- Front and top of the cover over a robot's wrist. It keeps food dust off a rotary union and its leads. Datum: the wrist axis, x pointing away from the robot, and the housing's underside.
- The housing's front face is at x = 105, with a grease plug in it that must stay free.
- The union stands on the axis and reaches 215 mm up. Hoses leave it sideways.
- Behind it a motor begins at x = -60. It must stay in the open air, and leads come in beside it.
- Two flat side sheets lie against the housing, 94.8 mm from the middle on each side, and close the cover there.
- The whole cover is lifted off for service.
- Room: up to x = 200, and 300 mm high.
- Wiped with a cloth; no load. 30 a year.

Front and top meet in one edge, so they are one sheet with one fold: stainless 304, 1.5 mm, laser cut. Sides folded from the same sheet would make a box too deep for the press brake, so they are separate and welded on. The sheet is 189.6 mm wide and fits between them.

The front stands at x = 150. That leaves 43 mm before the housing for the grease plug. The top lies 238 mm up and clears the union by 21 mm.

Toward the robot the top ends at x = -55, 5 mm short of the motor, which stays outside and keeps its cooling. The back is open for the leads, and so is the bottom, so the cover lifts straight up. The bend has a 3 mm outside radius, easy to wipe. The piece has no holes; the sides carry the screws.

CAD program (CadQuery, mm):

```python
"""Wrist box. Front and top; the sides are welded on, since the box is too deep for the brake"""

import cadquery as cq

COVER_T = 1.5
FORE_T = 5
CHEEKS_Y = 100
NECK_BOTTOM = 2730
CHEEK_PLAY = 0.2
HOUSING_Y = CHEEKS_Y - FORE_T - CHEEK_PLAY
BOX_BACK, BOX_FRONT, BOX_TOP = -55, 150, 2968

high = BOX_TOP - NECK_BOTTOM
bend = 2 * COVER_T
box = (
    cq.Workplane("XZ")
    .moveTo(BOX_FRONT, 0)
    .lineTo(BOX_FRONT, high - bend)
    .tangentArcPoint((BOX_FRONT - bend, high), relative=False)
    .lineTo(BOX_BACK, high)
    .lineTo(BOX_BACK, high - COVER_T)
    .lineTo(BOX_FRONT - bend, high - COVER_T)
    .tangentArcPoint((BOX_FRONT - COVER_T, high - bend), relative=False)
    .lineTo(BOX_FRONT - COVER_T, 0)
    .close()
    .extrude(HOUSING_Y, both=True)
)

result = box
```
